The power lead of a servo motor is a loose 10.5 mm sleeve over four 1.9 mm wires, laid side by side 2.3 mm apart, and it needs an end that seals to IP65 and takes a 50 N pull. In mm, with heights from the shaft axis and lengths rearward from the mounting face: the lead runs level at height 46.6 through a wall from 39 to 40.5. The wall's opening is an arch of 7.3 radius about the lead, with sides that spread to 17.8 at its open foot, at 40.55, where a gasket lies. The wall comes down over the lead from above. Inside, the roof is at 55.1, with a 0.75 mm radius in its corner with the wall, and the wires need free bending room from 46 on. One is fitted to each of 100,000 motors a year.

Water can creep between sleeve and wires as well as round the sleeve, so both must be sealed. I mould TPU onto the lead where the sleeve ends: it covers 5 mm of sleeve, then closes round each wire for 3.5 mm. That also anchors the wires, which would otherwise slide in the sleeve.

The outside follows the wall's arch but is 0.4 mm bigger a side, with the same leaning flanks, so the wall squeezes it as it comes down. The flat foot rests on the gasket.

Behind the wall a 2 mm collar stands out another 0.7 mm, an overlap of 1.1 mm on some 37 mm of edge, of which 0.5 mm is flat. A 50 N pull gives about 50/(0.5 × 37) = 2.7 MPa there. The collar reaches 55.0, just under the roof, and its rear edge is left sharp while the front one is rounded by 0.6 mm, to clear the radius between wall and roof.

Beyond the collar only a slim nose round the four wires goes on, to 44.5.

The part in OpenSCAD (millimetres):

```openscad
// Power grommet. Moulded onto the sleeve and each of the four wires, which it seals and anchors; its collar takes a pull into the wall.

$fn = 96;

eps = 0.001;

PAD_Y = 39.3;  // milled seat of the power lead housing
GASKET_SET = 1.25;
BOX_FROM = 39;
BOX_WALL = 1.5;
BOX_Y = PAD_Y + GASKET_SET;
COLLAR_R = 0.6;
FOOT_R = 0.8;
ARCH_Z = 36;
ARCH_W = 18.2;
ARCH_R = 7.7;
LEAD_Y = 46.6;
SLEEVE_D = 10.5;
CORE_WIRE = 1.9;  // 0.75 mm2 wires, side by side in the sleeve
CORE_PITCH = 2.3;
SOCKET_FLOOR = 41;
COLLAR_FROM = BOX_FROM + BOX_WALL + 0.3;
COLLAR_TO = 42.8;
GROMMET_END = 44.5;

CORES = [for (k = [0:3]) (k - 1.5) * CORE_PITCH];

// The outline of the power grommet, and of its gate in the wall.
module arch(grow = 0) {
    lean = atan2(ARCH_W / 2 - ARCH_R, LEAD_Y - BOX_Y);
    r = ARCH_R + grow;
    foot = r * cos(lean) + (LEAD_Y + r * sin(lean) - BOX_Y) * tan(lean);
    steps = 64;
    polygon(concat(
        [[-foot, BOX_Y], [foot, BOX_Y]],
        [for (i = [0:steps])
            let (a = lean + i * (180 - 2 * lean) / steps)
            [r * cos(a), LEAD_Y + r * sin(a)]]
    ));
}

// An arch with its lower edge rounded along the sides and the top, and left sharp along the foot.
module rounded_arch(height, radius, grow = 0) {
    hull() {
        for (a = [0:7.5:82.5])
            translate([0, 0, radius * (1 - cos(a))])
                linear_extrude(eps)
                    arch(grow - radius * (1 - sin(a)));
        translate([0, 0, radius])
            linear_extrude(height - radius)
                arch(grow);
    }
}

// The end of the sleeve and the four wires that come out of it, standing so far beyond the grommet.
module power_lead_end(out) {
    translate([0, LEAD_Y, ARCH_Z - out]) {
        cylinder(d = SLEEVE_D, h = SOCKET_FLOOR - ARCH_Z + out);
        for (x = CORES)
            translate([x, 0, 0])
                cylinder(d = CORE_WIRE, h = GROMMET_END - ARCH_Z + 2 * out);
    }
}

difference() {
    union() {
        translate([0, 0, COLLAR_FROM])
            rounded_arch(COLLAR_TO - COLLAR_FROM, COLLAR_R, 0.7);
        translate([0, 0, ARCH_Z])
            rounded_arch(COLLAR_FROM - ARCH_Z + eps, FOOT_R);
        translate([0, LEAD_Y, COLLAR_TO - eps])
            linear_extrude(GROMMET_END - COLLAR_TO + eps)
                hull()
                    for (x = [CORES[0], CORES[3]])
                        translate([x, 0])
                            circle(d = CORE_WIRE + 3);
    }
    power_lead_end(1);
}
```
